A panelboard's door hangs on three gooseneck hinges. Each works through a notch in a steel strip behind the trim, and with the door open a finger could reach through that notch to live wiring. Close it off from behind. No 12.5 mm ball, pushed with 30 N, or jointed test finger, pushed with 10 N, may get through.

Take x from the strip's edge at the door opening, away from the opening; depth from the strip's rear face; height from the hinge's middle. The notch runs from x 0 to 48.7 and is 58 mm high. Above and below it the strip is flat from x 3 to 62.

The hinge is 57 mm high over its pin heads, ends at x 47.7 and reaches 20.3 mm deep. Its gooseneck swings out toward the opening, so that side stays free. The fixed inner cover has its side face between x -0.3 and 1.2, starting 19.7 mm deep or less, and can shift 1.5 mm in depth. 36,000 a year, indoors.

What closes the notch and still lets the gooseneck swing is a hood, open toward the door and shut on its other sides.

It is folded from one piece of 1.5 mm steel. Top and bottom walls stand 58 mm apart inside, level with the notch, which leaves 0.5 mm beyond each pin head. The back is 23.5 mm deep inside, 3.2 mm clear of the gooseneck. A fifth bend brings a side wall down beyond the hinge leaf, 2.7 mm from its end.

The open side is closed by the inner cover. The hood starts at x 3, where the strip becomes flat, so only 1.8 to 3.3 mm remains beside the cover's face. Its back lies at least 2.3 mm deeper than that face's front edge, even with the cover levelled fully back.

Two feet about 14 mm wide lie on the strip for spot welds. At 36,000 a year a blanking die and a multi-slide pay for the five bends. Tumbling takes off burrs that could cut wires behind it, and powder coat follows.

The part in OpenSCAD (millimetres):

```openscad
// Hinge guard. A hood behind each notch of the hinge strip, which keeps fingers out of the wiring gutter while the gooseneck is swung out

$fn = 96;

SHEET = 1.5;  // gauge of all folded steel
BEND = 1.5;   // inner radius of all folded steel
HALF = SHEET / 2;
OPENING_W = 254;
STOP_LAP = 12.7;
STOP_X = OPENING_W / 2 - STOP_LAP;
HINGE_X = 140;
HINGE_NOTCH = 58;
FRAME_LEAF_W = 22;
NOTCH_END = HINGE_X + FRAME_LEAF_W + 1;
GUARD_DEPTH = 23.5;
GUARD_FOOT = 15;

start = SHEET + BEND;
end = NOTCH_END - STOP_X;
back = GUARD_DEPTH + HALF;
z = HINGE_NOTCH / 2 + HALF;
wall = end + BEND + HALF + 0.2;

function heading(a, b) = atan2(b[1] - a[1], b[0] - a[0]);

// Unit vector to the left of a heading
function left(angle) = [-sin(angle), cos(angle)];

// One bend of the sheet, on its left (side = 1) or right (side = -1) face
function bend(a, b, c, side) =
    let (
        before = heading(a, b),
        turn = atan2(cross(b - a, c - b), (b - a) * (c - b)),
        way = sign(turn),
        middle = BEND + HALF,
        centre = b + way * middle * (left(before) + left(before + turn)) / (1 + cos(turn)),
        radius = middle - way * side * HALF,
        steps = ceil($fn * abs(turn) / 360)
    )
    [for (i = [0 : steps]) centre - way * radius * left(before + turn * i / steps)];

// One face of the sheet, from end to end
function face(path, side) =
    let (n = len(path) - 1)
    concat(
        [path[0] + side * HALF * left(heading(path[0], path[1]))],
        [for (i = [1 : n - 1]) each bend(path[i - 1], path[i], path[i + 1], side)],
        [path[n] + side * HALF * left(heading(path[n - 1], path[n]))]
    );

// The section of bent sheet about its middle line
module strip(path) {
    right_face = face(path, -1);
    left_face = face(path, 1);
    polygon(concat(right_face, [for (i = [len(left_face) - 1 : -1 : 0]) left_face[i]]));
}

module guard() {
    // Hood with its two feet
    translate([start, 0, 0])
        rotate([90, 0, 90])
            linear_extrude(height = end - start)
                strip([
                    [HALF, -z - GUARD_FOOT], [HALF, -z], [back, -z],
                    [back, z], [HALF, z], [HALF, z + GUARD_FOOT]
                ]);

    // End wall, folded from the back
    linear_extrude(height = 2 * (z - HALF - BEND - 0.2), center = true)
        strip([[start, back], [wall, back], [wall, SHEET]]);
}

guard();
```
